A status lamp shines up through a light pipe into a well in the top of a pool robot. The well needs a cover that lets the light out and hides two screws. Depths count from the well's rim.
- Well: 27 x 9.6 mm at its floor, with nearly half-round ends, 6.5 mm deep, its walls opening upward by 0.6°.
- In the middle of each long wall is an opening 6.8 mm wide, which goes 0.6 mm into the wall; its upper edge lies 3.5 mm deep.
- On the floor, 8.3 mm either side of the middle, stand screw heads 5.5 mm across, their tops 4.1 mm deep. The light pipe, 3.7 mm thick, ends 4.5 mm deep.
- Fitted last, from above, by thumb, without tools or glue.
- Water may enter the well. Sun, chlorine, knocks.
- Yearly need: 60,000.

Since water may come in, the window only has to stay put, and the two wall openings offer a snap. I give each long side a barb 6 mm wide that stands out 0.25 mm, with a ramp below and a flat top; 0.17 mm of it catches behind the wall. The flat catches 0.05 mm under the opening's edge, so the window hardly rattles.

Polycarbonate is tough against knocks; a grey tint lets the lamp shine through and hides the screws. I choose a UV-stabilised grade, as plain polycarbonate yellows and turns brittle in the sun.

The barbs are this small for the thumb's sake. They sit only 2.4 mm under the closed top, on walls 1.2 mm thick. With barbs of 0.45 mm, each wall must give way by 0.37 mm. If some 12 mm of wall and top share the load, that takes roughly 100 N a side, and with 18° ramps and a friction of 0.3 about 140 N of push, where a thumb should give no more than about 60 N. At 0.25 mm the ramps lean only 13° and each wall gives way by 0.17 mm, so the barbs go in with 2 x 46 N x 0.57, about 52 N. When the window lies against one wall of the well, the barb at the other still catches by 0.09 mm. If the first windows hold too loosely, the mould can still be cut deeper, but only as far as a thumb still presses them in; by this sum that ends at barbs of 0.27 mm.

The body has about 0.08 mm of play in the well at the barbs, and 0.16 mm at the rim. It tapers both ways from the barbs' crests, where the mould parts. From below it is hollowed to 5.1 mm, leaving walls about 1.2 mm thick and a top of 1.8 mm. The hollow is some 7 mm wide and clears the screw heads and the light pipe. The top stands 0.4 mm over the rim, with its edge rounded by 0.35 mm.

CAD program (CadQuery, mm):

```python
"""Lamp window of UV-stabilised polycarbonate, as it sits in the robot: the well's rim is at z = 292, its middle at x = -2, y = 0, and its long walls run along y."""

import math
import cadquery as cq

DRAFT = 1
RIB_DRAFT = 0.6
BARB = 0.15  # with the play, the barbs stand out 0.25 from the body, so that a thumb can press them in
WINDOW_X, WINDOW, WINDOW_Z, WINDOW_FLOOR_Z = -2, (27, 9.6), 292, 285.5
WINDOW_CATCH_Z, WINDOW_CATCH_W = 288, 6


def slope(degrees):
    return math.tan(math.radians(degrees))


def outline(inset):
    """The window's plan, set in on all sides."""
    return (
        cq.Sketch()
        .rect(WINDOW[1] - 2 * inset, WINDOW[0] - 2 * inset)
        .vertices()
        .fillet(WINDOW[1] / 2 - 0.3 - inset)
    )


def prism(z0, z1, inset, draft):
    """The window's plan raised from z0 to z1, narrowing on the way by the draft."""
    end = outline(inset + abs(z1 - z0) * slope(draft))
    return (
        cq.Workplane("XY", origin=(WINDOW_X, 0, z0))
        .placeSketch(outline(inset), end.moved(cq.Location((0, 0, z1 - z0))))
        .loft(ruled=True)
    )


edge, z = WINDOW[1] / 2, WINDOW_CATCH_Z
window = (
    prism(z, WINDOW_Z + 0.4, 0.05, RIB_DRAFT)
    .union(prism(z, WINDOW_FLOOR_Z, 0.05, RIB_DRAFT))
    .faces(">Z")
    .edges()
    .fillet(0.35)
)
for side in (-1, 1):  # barbs
    barb = [(edge - 0.3, z + 0.45), (edge + BARB + 0.05, z + 0.45), (edge + BARB + 0.05, z), (edge - 0.3, WINDOW_FLOOR_Z + 0.3)]
    window = window.union(
        cq.Workplane("XZ")
        .polyline([(WINDOW_X + side * x, h) for x, h in barb])
        .close()
        .extrude(WINDOW_CATCH_W / 2, both=True)
    )
window = window.cut(prism(WINDOW_FLOOR_Z, WINDOW_Z - 1.4, 1.25, DRAFT))

result = window
```
